A push rod in a small walking toy is made of two cross axles, 23.8 and 71.8 mm long, that must be joined end to end in one line. Both are 4.78 mm over arms 1.82 mm thick, with 0.5 mm lead-ins. Their end faces must stay 0.8 mm apart to give the rod its length. The joint carries 2 N of push and pull at every step and may see 19 N if a foot jams. A child presses it together by hand, indoors, and should be able to take it apart. The yearly need is 40,000.

Push is the easy direction: both axles bottom on a solid web 0.8 mm thick, which also fixes the rod's length. Pull depends on grip alone.

The sleeve is a plain cylinder, 7.4 mm in diameter and 15.8 mm long, with a blind cross socket 7.5 mm deep at each end. One pair of slots is 4.74 mm across and squeezes the axle's tips by 0.04 mm. The other pair is 4.9 mm and free, so the wall springs oval instead of splitting. I expect 3 to 25 N of grip, to be tested. That covers walking, but a jam may pull a loose one apart; it then pushes together again.

ABS is stiff enough to keep the grip. The part is injection moulded, parted along its axis, with a slide for each socket. The slots are parallel so that they hold over their length.

The model, in OpenSCAD:

```openscad
// Sleeve. Joins two axles end to end.

$fn = 96;

PITCH = 8;
GAP = 0.2;  // the sleeve is this much shorter than two pitches, and its sockets are cut this far past their mouths
WIDE = 7.4;  // the sleeve's diameter
// cross hole: one pair of slots grips the axle's tips and the other is free, so the wall springs oval
CROSS = 4.74;
CROSS_FREE = 4.9;
CROSS_ARM = 1.88;
CROSS_LEAD = 0.35;
SLEEVE_WEB = 0.8;
CHAMFER = 0.6;

// One pair of parallel slots along x, with a lead-in at the mouth; their tips lie on y.
module socket_slots(across, floor, mouth) {
    arm = CROSS_ARM / 2;
    lead = arm + CROSS_LEAD + GAP;
    intersection() {
        rotate([90, 0, 0])
            linear_extrude(PITCH, center = true)
                polygon([
                    [floor, -arm], [mouth - CROSS_LEAD, -arm], [mouth + GAP, -lead],
                    [mouth + GAP, lead], [mouth - CROSS_LEAD, arm], [floor, arm]
                ]);
        rotate([0, 90, 0])
            cylinder(d = across, h = 4 * PITCH, center = true);
    }
}

// Blind, along x; it grips over its whole length.
module cross_socket(floor, mouth) {
    socket_slots(CROSS, floor, mouth);
    rotate([90, 0, 0])
        socket_slots(CROSS_FREE, floor, mouth);
}

module sleeve() {
    length = 2 * PITCH - GAP;
    difference() {
        rotate([0, 90, 0])
            hull() {
                cylinder(d = WIDE, h = length - 2 * CHAMFER, center = true);
                cylinder(d = WIDE - 2 * CHAMFER, h = length, center = true);
            }
        for (a = [0, 180])
            rotate([0, 0, a])
                cross_socket(SLEEVE_WEB / 2, PITCH - GAP / 2);
    }
}

sleeve();
```
